Lower half of the clamp that holds a spray nozzle on a boom; 8,400 a year. Positions are from the tube's centre.

- Tube: 25 mm square, not drilled.
- Nozzle: its 17.5 mm threaded neck points down, 35 mm behind the centre. Its 25 mm square base rests on this strap at mid-height, and a nut part tightens from below.
- Upper strap: it comes down the tube's rear side as a tongue 10 mm wide and 2 mm thick, then turns rearward with its top face 2 mm below mid-height, and hooks under this strap.
- An M5 screw, 28 mm ahead of the centre, pulls the two straps together.
- It must grip the tube through field bumps, and stand wet chemicals.

Thousands of small identical pieces pay for a progressive die, so I use 2 mm DC01 strip, 26 mm wide, soft enough to fold on a 2 mm radius. The pieces are tumbled to take off the burrs, then zinc-plated.

The strip makes a trough under the tube, with 0.4 mm to spare at each side, so that the grip comes from below and not from a tight fit. At mid-height it turns out both ways. The rear tail runs to 50 mm and has an 18 mm hole for the neck, with 4 mm of metal on either side. The front tab runs to 38 mm, with a 5.5 mm screw hole.

An 11 mm wide slot where the tail leaves the trough lets the tongue through to hook underneath. It goes 6 mm down the wall, and 6.6 mm of metal remains between it and the neck's hole. One screw then closes the whole clamp.

CAD program (OpenSCAD, mm):

```openscad
// Lower strap.

$fn = 96;

STRIP = 2;
TUBE = 25;
BEHIND = 35;
STRAP_L = 26;
STRAP_R = 5;
STRAP_TAB = 38;
STRAP_TAIL = 50;
STRAP_SCREW = 28;
TONGUE = 10;
NOZZLE_NECK = 17.5;

STRAP_SIDE = (TUBE + STRIP) / 2 + 0.4;
STRAP_SEAT = (TUBE + STRIP) / 2;

y = STRAP_SIDE;
z = -STRAP_SEAT;
jaw = -STRIP / 2;
t = STRIP / 2;
eps = 0.01;

// radii inside and outside of the bends
r_in = STRIP;
r_out = 2 * STRIP;

// centres of the bends at the jaw and at the seat
jaw_y = y + t + r_in;
jaw_z = jaw - t - r_in;
seat_y = y - t - r_in;
seat_z = z + t + r_in;

function arc(c, r, from, to, n = $fn / 4) =
    [for (i = [0:n]) let (a = from + (to - from) * i / n) c + r * [cos(a), sin(a)]];

module profile() {
    polygon(concat(
        [[-STRAP_TAIL - eps, jaw + t]],
        arc([-jaw_y, jaw_z], r_out, 90, 0),
        arc([-seat_y, seat_z], r_in, 180, 270),
        arc([seat_y, seat_z], r_in, 270, 360),
        arc([jaw_y, jaw_z], r_out, 180, 90),
        [[STRAP_TAB + eps, jaw + t], [STRAP_TAB + eps, jaw - t]],
        arc([jaw_y, jaw_z], r_in, 90, 180),
        arc([seat_y, seat_z], r_out, 0, -90),
        arc([-seat_y, seat_z], r_out, 270, 180),
        arc([-jaw_y, jaw_z], r_in, 0, 90),
        [[-STRAP_TAIL - eps, jaw - t]]
    ));
}

module outline() {
    hull()
        for (x = [-1, 1] * (STRAP_L / 2 - STRAP_R), end = [-STRAP_TAIL + STRAP_R, STRAP_TAB - STRAP_R])
            translate([x, end]) circle(r = STRAP_R);
}

module strap() {
    difference() {
        intersection() {
            rotate([90, 0, 90])
                linear_extrude(height = STRAP_L + 2 * eps, center = true)
                    profile();
            translate([0, 0, z - t - eps])
                linear_extrude(height = t - z + 2 * eps)
                    outline();
        }

        for (hole = [[-BEHIND, NOZZLE_NECK + 0.5], [STRAP_SCREW, 5.5]])
            translate([0, hole[0], z])
                cylinder(h = -z + eps, d = hole[1]);

        // the upper strap hooks in here
        translate([-(TONGUE + 1) / 2, -y - 5.5, jaw - 5])
            cube([TONGUE + 1, y + 5.5, 5 - jaw + eps]);
    }
}

strap();
```
